We need the end fitting that carries one end of a 4 kg engine and generator set in a rubber bush on a drone. Its datum is the flat outer face of the set's end plate, which has four M4 threads on a 42 mm circle, at 30°, 150°, 210° and 330°. The bush is coaxial with that circle, has a 19.1 mm bore, and sits from 7.5 to 37.5 mm out, flush with the end of a tube 27 mm outside and 24 mm inside. Epoxy bonds it to the tube and to this fitting. A PA12 spigot with a 16 mm bore plugs the tube's far end; at the generator's end of the set it begins 38.7 mm out, at the engine's end 48.7 mm. A 3 g landing loads the bush with 60 N, vibration is constant, and if the rubber lets go the set must not slide into the tube. Thirty a year, used in salt spray.

Everything but the four screw holes is round about one axis, so this is a turned part. I choose 6061-T6, which stands salt spray fairly well for an aluminium alloy.

A 52 mm flange, 3.5 mm thick, spreads the four M4 screws over the plate. The spigot is 19 mm across and reaches 38 mm, just past the end of the rubber, so the whole bush works. It has a 15 mm bore, which leaves a 2 mm wall. That is ample: 60 N acts 16 mm beyond the root, and on a section modulus of 412 mm³ that gives 2.3 MPa.

Between flange and spigot stands a 28 mm collar, 3 mm long. It ends 1 mm short of the tube and is wider than the tube's outside, so if the rubber fails the set moves 1 mm toward the engine's tube and stops. Toward the generator's tube it moves only 0.7 mm, because there the spigot's tip meets the PA12 plug first, on a ring 0.5 mm wide. The whole set at 3 g, 120 N, presses on those 26 mm² with 4.6 MPa, which PA12 bears easily. The spigot's tip is chamfered 1 mm to enter the bush without cutting it.

CAD program (build123d, mm):

```python
"""Ferrule. Bolts to an end plate and sits in the rubber bush of a cross tube."""

import math
from build123d import *

CUT = Mode.SUBTRACT
CLEAR = {3: 3.4, 4: 4.5, 5: 5.5, 6: 6.6, 8: 9.0}  # ISO 273 clearance holes
FERRULE_D, FERRULE_T, FERRULE_COLLAR, FERRULE_COLLAR_L = 52, 3.5, 28, 3
FERRULE_SPIGOT, FERRULE_BORE, FERRULE_L, FERRULE_PCD, FERRULE_ANGLES = 19, 15, 38, 42, (30, 150, 210, 330)


def polar(r, angle, z=0.0):
    return Vector(r * math.cos(math.radians(angle)), r * math.sin(math.radians(angle)), z)


def barrel(d, start, end, mode=Mode.ADD):
    """A round boss or bore from one point to another."""
    way = Vector(end) - Vector(start)
    add(Solid.make_cylinder(d / 2, way.length, Plane(start, z_dir=way)), mode=mode)


def holes(d, places, low, high):
    """Upright holes."""
    for x, y in places:
        barrel(d, (x, y, low), (x, y, high), CUT)


def outline(points, plane=Plane.XZ):
    with BuildSketch(plane) as sketch:
        Polygon(*points, align=None)
    return sketch.sketch


FERRULE_SCREWS = [tuple(polar(FERRULE_PCD / 2, a))[:2] for a in FERRULE_ANGLES]
FERRULE_PROFILE = [(FERRULE_SPIGOT / 2 - 1, FERRULE_L), (FERRULE_SPIGOT / 2, FERRULE_L - 1), (FERRULE_SPIGOT / 2, FERRULE_T + FERRULE_COLLAR_L),
                   (FERRULE_COLLAR / 2, FERRULE_T + FERRULE_COLLAR_L), (FERRULE_COLLAR / 2, FERRULE_T), (FERRULE_D / 2, FERRULE_T), (FERRULE_D / 2, 1)]
FERRULE_LEAD_IN = [(FERRULE_D / 2 - 1, 0), FERRULE_PROFILE[-1]]

with BuildPart() as ferrule:
    revolve(outline([(FERRULE_BORE / 2, FERRULE_L), *FERRULE_PROFILE, FERRULE_LEAD_IN[0], (FERRULE_BORE / 2, 0)]), Axis.Z)
    holes(CLEAR[4], FERRULE_SCREWS, 0, FERRULE_T)

result = ferrule.part
```
